A small brushed motor in a toy needs its rear housing, two a vehicle and 60,000 a year. From the face on which the motor seats, its can is 20.1 mm across, 19.9 mm over the last 5 mm, and reaches back 25 mm, a 9.9 mm boss ends at 27.3 mm, the spinning shaft at 28.6 mm and two terminals at 28 mm, and a battery box blocks everything beyond 36.3 mm; a foam washer of 10 by 4 by 1.5 mm on the boss must be squeezed by 0.5 mm to hold the motor forward. The gear housing in front is 23.8 mm square and sends two 2.2 mm tapping screws 8.3 mm into this part at opposite corners, 8.9 mm from both centre lines, with 3.1 mm pegs, 2 mm long, likewise at the other two, and a flat two-core lead must leave at one side and survive a tug.

A one-piece cup closes the motor and needs only the two screws. It is ABS, 23.8 mm square to match the gear housing, with 1.4 mm walls. At 36.1 mm long it just clears the battery box, so the lead can't leave at the end. It goes through a 5 by 1.8 mm slot in one side, with room for a knot behind it.

The washer's squeezed face lies at 28.3 mm and the shaft ends at 28.6 mm. A flat floor would rub the shaft, so a sleeve rises from the floor to press only on the foam. Its 6.2 mm bore leaves the shaft free.

Bosses in two corners have 1.75 mm pilots, 10 mm deep, which gives the screw tips 1.7 mm to spare. The other two inner corners, rounded by 1.6 mm, fit the pegs. The deep cup has 0.7° of draft, which leaves 0.2 mm between its walls and the can, but just under 0.1 mm at the screw bosses. A slide forms the slot.

Solid below their pilots, the bosses would be about 5 mm thick beside 1.4 mm walls, so they would sink and slow every shot. Each is therefore cored from the closed end by a hole 2.8 mm wide there and 2.2 mm where it meets the pilot. This leaves about 1.2 to 1.8 mm of wall round the core, and less only at the rounded edge of the closed end. The tips of the two core pins interlock where they meet, so that they steady each other.

The part in FreeCAD (millimetres):

```python
"""Motor cover. z = 0 is the face on which the motor seats, and the cup reaches back toward -z.

MOTOR_L, CAN_FACE and LEAD_EXIT are counted from the front of the gear housing, 19.7 mm ahead of that face.
"""

import math

import FreeCAD as App
import Part
from FreeCAD import Vector

GRID = 8
DEEP_DRAFT = 0.7
MOTOR_L = 55.8
MOTOR_W = 23.8
MOTOR_R = 3
MOTOR_WALL = 1.4
CAN_FACE = -19.7
MOTOR_SCREWS = [(8.9, 8.9), (-8.9, -8.9)]
CAN_L = 25
REAR_BOSS_H = 2.3
FOAM_D = 10
FOAM_T = 1.5
FOAM_SQUEEZE = 0.5
LEAD_EXIT = -51.5
SCREW_PILOT = 1.75
PILOT_DEPTH = 10


def rounded_box(length, width, radius, z):
    x, y = length / 2, width / 2
    cx, cy = x - radius, y - radius
    up = Vector(0, 0, 1)
    return Part.Wire([
        Part.makeLine(Vector(x, -cy, z), Vector(x, cy, z)),
        Part.makeCircle(radius, Vector(cx, cy, z), up, 0, 90),
        Part.makeLine(Vector(cx, y, z), Vector(-cx, y, z)),
        Part.makeCircle(radius, Vector(-cx, cy, z), up, 90, 180),
        Part.makeLine(Vector(-x, cy, z), Vector(-x, -cy, z)),
        Part.makeCircle(radius, Vector(-cx, -cy, z), up, 180, 270),
        Part.makeLine(Vector(-cx, -y, z), Vector(cx, -y, z)),
        Part.makeCircle(radius, Vector(cx, -cy, z), up, 270, 360),
    ])


def motor_outline(inset=0, z=0):
    return rounded_box(MOTOR_W - 2 * inset, MOTOR_W - 2 * inset, MOTOR_R - inset, z)


def drafted_block(inset, depth):
    """The motor outline carried down from z = 0, narrowing by DEEP_DRAFT."""
    narrowing = depth * math.tan(math.radians(DEEP_DRAFT))
    return Part.makeLoft([motor_outline(inset), motor_outline(inset + narrowing, -depth)], True, True)


MOTOR_COVER_L = MOTOR_L + CAN_FACE


def motor_cover_outside():
    outside = drafted_block(0, MOTOR_COVER_L)
    end_edges = [e for e in outside.Edges if e.CenterOfMass.z < -MOTOR_COVER_L + 0.01]
    return outside.makeFillet(1.5, end_edges)


def lead_slot():
    y, z = -(MOTOR_W / 2 - 3), LEAD_EXIT - CAN_FACE
    r = 1.8 / 2
    x = 5 / 2 - r
    outline = Part.Wire([
        Part.makeLine(Vector(-x, y, z - r), Vector(x, y, z - r)),
        Part.Arc(Vector(x, y, z - r), Vector(x + r, y, z), Vector(x, y, z + r)).toShape(),
        Part.makeLine(Vector(x, y, z + r), Vector(-x, y, z + r)),
        Part.Arc(Vector(-x, y, z + r), Vector(-x - r, y, z), Vector(-x, y, z - r)).toShape(),
    ])
    return Part.Face(outline).extrude(Vector(0, -3 * GRID, 0))


deep = MOTOR_COVER_L - MOTOR_WALL
room = drafted_block(MOTOR_WALL, deep)
for x, y in MOTOR_SCREWS:
    room = room.cut(Part.makeCone(2.6, 2.22, deep, Vector(x, y, -deep)))
seat, outer = FOAM_SQUEEZE - FOAM_T - REAR_BOSS_H - CAN_L, FOAM_D / 2 - 0.5  # a sleeve bears on the foam washer, and clears the end of the shaft
inner = outer - MOTOR_WALL
sleeve = Part.makeCone(outer + 0.1, outer, seat + deep, Vector(0, 0, -deep))
sleeve = sleeve.cut(Part.makeCone(inner - 0.1, inner, seat + deep, Vector(0, 0, -deep)))
room = room.cut(sleeve)

cover = motor_cover_outside().cut(room)
for x, y in MOTOR_SCREWS:
    cover = cover.cut(Part.makeCylinder(SCREW_PILOT / 2, PILOT_DEPTH, Vector(x, y, -PILOT_DEPTH)))
for x, y in MOTOR_SCREWS:  # cores the bosses from the closed end up to their pilots
    cover = cover.cut(Part.makeCone(1.41, 1.1, MOTOR_COVER_L - PILOT_DEPTH + 1, Vector(x, y, -MOTOR_COVER_L - 1)))
cover = cover.cut(lead_slot())

result = cover
Part.show(result)
```
